Behind a small robot motor, one part must hold the rear bearing, a brake and three cable plugs. Datum is the rear face of the housing's ledge, forwards positive; angles run anticlockwise from the rear. The ledge has a 38 mm bore and four M2 threads on 42.6 mm, at 38, 150, 210 and 330°; the housing behind it is 52 mm wide. Four hexagon standoffs, 4 mm across flats, carry a circuit board; their 5 mm studs pass through the part into these threads and clamp it to the ledge. The bearing, 12 × 18 × 4 mm, sits at 0.6 to 4.6 mm and slides under a 0.6 mm spring of 23 N. The brake, bore 21.1 mm, starts at 1.3 mm, has three M2 threads on 32 mm at 30, 150 and 270°, and reacts 0.13 N m. The plugs, 2.8 mm deep and 10.3, 5.3 and 4.3 mm wide, snap into a 1.2 mm panel at radius 21.3 mm, at 270, 75 and 115°. A hub spins behind −2.5 mm; its 13.8 mm sleeve reaches the bearing. Dry; 1,200 a year.

Everything round shares one axis, so this is a turned disc of 6061-T6, slotted and drilled afterwards. The loads are small, and aluminium keeps it light.

The flange is 1.2 mm thick, as the plugs require, and 49.6 mm across. A 37.98 mm pilot enters the ledge and centres the bearing. Under the brake the disc grows to 2.5 mm. The brake's screw heads sink 1.3 mm into it, which leaves 1.2 mm of metal under them and 0.6 mm between heads and spinning hub.

A 21 mm boss centres the brake and holds the bearing in an 18.01 mm seat, loose enough for the spring to push the ring. The spring rests on a 1.2 mm lip whose 15 mm hole clears the sleeve.

The three plug slots are open to the rim, and a small cutter mills them from the face. The uneven hole angles let the disc go on one way only.

The part in CadQuery (millimetres):

```python
"""Carrier A. Holds the rear rotor bearing, the brake, the three plugs and the board's standoffs

z = 0 is its own rear face, 1.2 mm behind the ledge's, and z runs forwards; seen from the rear, +y points down.
"""

import math
import cadquery as cq


def even(count, first=0):
    return tuple(first + k * 360 / count for k in range(count))


clear, head = 2.2, 3.8  # diameters for the M2 screws
carrier_flange = 1.2
carrier_pilot = 1.3
# Brake
brake_circle, brake_angles = 32, even(3, 30)
brake_sink = 1.3  # their heads stay clear of the rotor hub
# Motor
stator_od = 50
# Bearings and seals
rear_bearing_od, rear_bearing_width = 18, 4  # 6701

EDGE = 0.3  # lead-in chamfer
BREAK = 0.15  # broken edge
PILOT_PLAY = 0.01  # of a pilot or seat that centres the reducer; these and the rotor's are finish-turned to IT6
SEAT_PLAY = 0.02  # of a pilot that is pushed in by hand
HEAD_ROOM = 0.3  # counterbore over a screw's head
STANDOFF_ANGLES = (38, 150, 210, 330)  # uneven: carrier and board fit one way only
CARRIER_LIP = 1.2
SPRING = 0.6  # the wave spring's fitted height; pressed flat on the carrier's lip, it is the rotor's rear stop
PLUGS = ((270, 10.3), (75, 5.3), (115, 4.3))  # angle, across: motor, brake, sensor
PLUG_SEAT, PLUG_SEAT_PLAY, PLUG_SEAT_CORNER = 3.7, 0.3, 0.8  # in the carrier

carrier_od = stator_od - 0.4
plug_radius = stator_od / 2 - 3.7
ledge_bore = stator_od - 12
rear_bearing_front = CARRIER_LIP + SPRING + rear_bearing_width
carrier_boss = rear_bearing_od + 3
brake_z = carrier_flange + carrier_pilot


def spots(circle, angles):
    """x, y of each hole of a bolt circle."""
    return [(circle / 2 * math.cos(math.radians(a)), -circle / 2 * math.sin(math.radians(a))) for a in angles]


def bore_holes(places, diameter, depth):
    return cq.Workplane("XY").pushPoints(places).circle(diameter / 2).extrude(depth)


seat = (rear_bearing_od + PILOT_PLAY) / 2
lip = seat - 1.5
rim = carrier_od / 2
pilot = (ledge_bore - SEAT_PLAY) / 2
boss = carrier_boss / 2

carrier = (
    cq.Workplane("XZ")
    .polyline([
        (lip, BREAK), (lip + BREAK, 0),
        (rim - BREAK, 0), (rim, BREAK),
        (rim, carrier_flange - BREAK), (rim - BREAK, carrier_flange),
        (pilot, carrier_flange),
        (pilot, brake_z - EDGE), (pilot - EDGE, brake_z),
        (boss, brake_z),
        (boss, rear_bearing_front - EDGE), (boss - EDGE, rear_bearing_front),
        (seat + EDGE, rear_bearing_front), (seat, rear_bearing_front - EDGE),
        (seat, CARRIER_LIP), (lip, CARRIER_LIP),
    ])
    .close()
    .revolve(360, (0, 0), (0, 1))
)

for angle, across in PLUGS:
    inner = plug_radius - PLUG_SEAT / 2
    plug_seat = (
        cq.Workplane("XY")
        .box(carrier_od - inner, across + PLUG_SEAT_PLAY, carrier_flange, centered=(False, True, False))
        .edges("|Z").fillet(PLUG_SEAT_CORNER)
        .translate((inner, 0, 0))
        .rotate((0, 0, 0), (0, 0, 1), -angle)
    )
    carrier = carrier.cut(plug_seat)

standoffs = spots(2 * plug_radius, STANDOFF_ANGLES)
brake_screws = spots(brake_circle, brake_angles)
carrier = (
    carrier
    .cut(bore_holes(standoffs, clear, carrier_flange))
    .cut(bore_holes(brake_screws, clear, brake_z))
    .cut(bore_holes(brake_screws, head + HEAD_ROOM, brake_sink))
)

result = carrier
```
